- Closes the top of an upright water tank and carries its filling mouth, two ports and a collar. Heights are above the shell's end; X and Y cross on the tank's axis.
- Shell: 228 mm outside, 1 mm wall, butted at height 0.
- Mouth: oval, 79 mm along X, 95 mm along Y. An inside lid, 93 by 109 mm with 0.4 mm side play, seals and lands on a level face at height 58.
- Ports: two, 84 mm from the axis, 30° either side of +Y. Each has a 17 mm shoulder on a level seat at height 44 and a 14 mm pilot through it.
- Collar: 224 mm inside, centred by the head, lower edge at height 16.8.
- Lid clamp: two feet press 160 N each at X ±59, height 47.
- Loads: 9 bar, 13.5 at proof; lid thrust 6.6 kN; 235 N lifting at the collar.
- Clean water inside, wet handling outside. 3,000 a year.

The level lid face sits on a domed head, so I raise an oval neck from the dome and turn a 12 mm lip inward. Its flat underside reaches just past the lid's rim.

I draw it from 2.5 mm 304 sheet and pierce mouth and ports afterwards, which keeps their edges true. The crown is 226 mm in radius: 0.9 × 224.75 / (2 × 2.5) = 40 MPa. Bending governs elsewhere. I estimate 140 MPa in the 30 mm knuckle and 200 MPa at the neck's root, to be proved by test.

The collar's inner edge rests on the knuckle and centres itself there. Each port gets a pressed pad with 65° flanks, which draw without undercut, and a 14.2 mm hole. The mouth's edges are rounded 0.5 mm for seal and hand. Inside, the flange tapers 1 in 3 to a land 1 mm thick, to match the shell for a butt weld.

CAD program (FreeCAD, mm):

```python
"""Top head. Its z = 0 lies 6 mm above the shell's end; SHELL_TOP and the constants in _Z count from the floor under the tank."""

from math import asin, cos, pi, radians, sin, sqrt, tan
import FreeCAD as App
import Part
from FreeCAD import Vector

BODY_R, SHELL_T = 114, 1
SHELL_TOP = 436
SHELL_R = BODY_R - SHELL_T
HEAD_T, CROWN_R, KNUCKLE_R = 2.5, 226, 30  # at 9 bar 140 MPa in the knuckle and 200 at the neck's root
HEAD_FLANGE, WELD_LAND = 6, 1.5  # the straight flange tapers inside to a land as thin as the shell
TOP_Z = SHELL_TOP + HEAD_FLANGE
CROWN_DROP = sqrt((CROWN_R - KNUCKLE_R) ** 2 - (BODY_R - KNUCKLE_R) ** 2)  # crown's centre under the knuckle's
MOUTH_X, MOUTH_Y, MOUTH_EDGE = 79 / 2, 95 / 2, 0.5  # standard oval keg mouth, its edges rounded for seal and hand
LIP_W, LIP_Z, LIP_R, NECK_R = 12, 496.5, 4.5, 8
PAD_D, PAD_Z, PAD_H, PAD_SLOPE, PAD_R, PAD_BLEND = 25, 480, 20, 65, 5, 10  # a level seat for each boss
RIM_Z = 525
PORT_R, PORT_ANGLE = 84, 30  # each side of the mouth's long axis
PILOT_D = 14
PILOT_PLAY = 0.2


def dished(inset):
    """A dished end as a solid, inset from its outer face; z = 0 where the knuckle leaves the flange."""
    r, knuckle, crown = BODY_R - inset, KNUCKLE_R - inset, CROWN_R - inset
    angle = asin((BODY_R - KNUCKLE_R) / (CROWN_R - KNUCKLE_R))
    middle = (pi / 2 - angle) / 2
    axis_foot = Vector(0, 0, -HEAD_FLANGE)
    flange_foot = Vector(r, 0, -HEAD_FLANGE)
    flange_top = Vector(r, 0, 0)
    knuckle_middle = Vector(r - knuckle + knuckle * cos(middle), 0, knuckle * sin(middle))
    knuckle_end = Vector(r - knuckle + knuckle * sin(angle), 0, knuckle * cos(angle))
    crown_middle = Vector(crown * sin(angle / 2), 0, crown * cos(angle / 2) - CROWN_DROP)
    crown_top = Vector(0, 0, crown - CROWN_DROP)
    profile = Part.Wire([
        Part.LineSegment(axis_foot, flange_foot).toShape(),
        Part.LineSegment(flange_foot, flange_top).toShape(),
        Part.Arc(flange_top, knuckle_middle, knuckle_end).toShape(),
        Part.Arc(knuckle_end, crown_middle, crown_top).toShape(),
        Part.LineSegment(crown_top, axis_foot).toShape(),
    ])
    return Part.Face(profile).revolve(Vector(0, 0, 0), Vector(0, 0, 1), 360)


def top_edges(body):
    """The edges of the body's highest face."""
    return max(body.Faces, key=lambda f: f.CenterOfMass.z).Edges


def oval(x, y, height):
    """An upright elliptic cylinder on z = 0, from its half axes; y is the longer."""
    ellipse = Part.Ellipse(Vector(0, y, 0), Vector(-x, 0, 0), Vector(0, 0, 0))
    return Part.Face(Part.Wire([ellipse.toShape()])).extrude(Vector(0, 0, height))


def boss_pad(inset):
    r = PAD_D / 2 - inset * tan(radians(PAD_SLOPE / 2))
    cone = Part.makeCone(r + PAD_H / tan(radians(PAD_SLOPE)), r, PAD_H, Vector(0, 0, -PAD_H))
    return cone.makeFillet(PAD_R - inset, top_edges(cone))


def top_form(inset):
    """The top head's dome with its raised oval neck and the bosses' pads."""
    form = dished(inset)
    for side in (-1, 1):
        form = form.fuse(port(boss_pad(inset), side, PAD_Z - TOP_Z - inset))
    # the pads' roots are the only edges that are neither straight nor round
    roots = [e for e in form.Edges if not e.Degenerated and not isinstance(e.Curve, (Part.Line, Part.Circle))]
    form = form.makeFillet(PAD_BLEND + inset, roots)

    neck = oval(MOUTH_X + LIP_W - inset, MOUTH_Y + LIP_W - inset, LIP_Z - TOP_Z - inset)
    form = form.fuse(neck)
    # the neck's root on the crown
    root_box = App.BoundBox(-50, -50, 30, 50, 50, 45)
    form = form.makeFillet(NECK_R + inset, [e for e in form.Edges if root_box.isInside(e.CenterOfMass)])
    return form.makeFillet(LIP_R - inset, top_edges(form))


def port(body, side, z=0):
    """Put a body at the outlet (1) or the inlet (-1); its x points away from the tank's axis."""
    moved = body.translated(Vector(PORT_R, 0, z))
    return moved.rotated(Vector(0, 0, 0), Vector(0, 0, 1), 90 - side * PORT_ANGLE)


def weld_taper():
    """What is bored from a head's flange."""
    profile = Part.makePolygon([
        Vector(0, 0, 0),
        Vector(0, 0, -HEAD_FLANGE),
        Vector(SHELL_R, 0, -HEAD_FLANGE),
        Vector(SHELL_R, 0, WELD_LAND - HEAD_FLANGE),
        Vector(BODY_R - HEAD_T, 0, 0),
        Vector(0, 0, 0),
    ])
    return Part.Face(profile).revolve(Vector(0, 0, 0), Vector(0, 0, 1), 360)


head = top_form(0).cut(top_form(HEAD_T)).cut(weld_taper())
head = head.cut(oval(MOUTH_X, MOUTH_Y, RIM_Z - TOP_Z))
mouth = App.BoundBox(
    -MOUTH_X - 1, -MOUTH_Y - 1, LIP_Z - TOP_Z - HEAD_T - 1,
    MOUTH_X + 1, MOUTH_Y + 1, LIP_Z - TOP_Z + 1,
)
# only the level edges, not the seam between them
mouth_edges = [e for e in head.Edges if mouth.isInside(e.BoundBox) and e.BoundBox.ZLength < HEAD_T / 2]
head = head.makeFillet(MOUTH_EDGE, mouth_edges)
pilot = Part.makeCylinder((PILOT_D + PILOT_PLAY) / 2, PAD_Z - TOP_Z)
for side in (1, -1):
    head = head.cut(port(pilot, side))

result = head
Part.show(result)
```
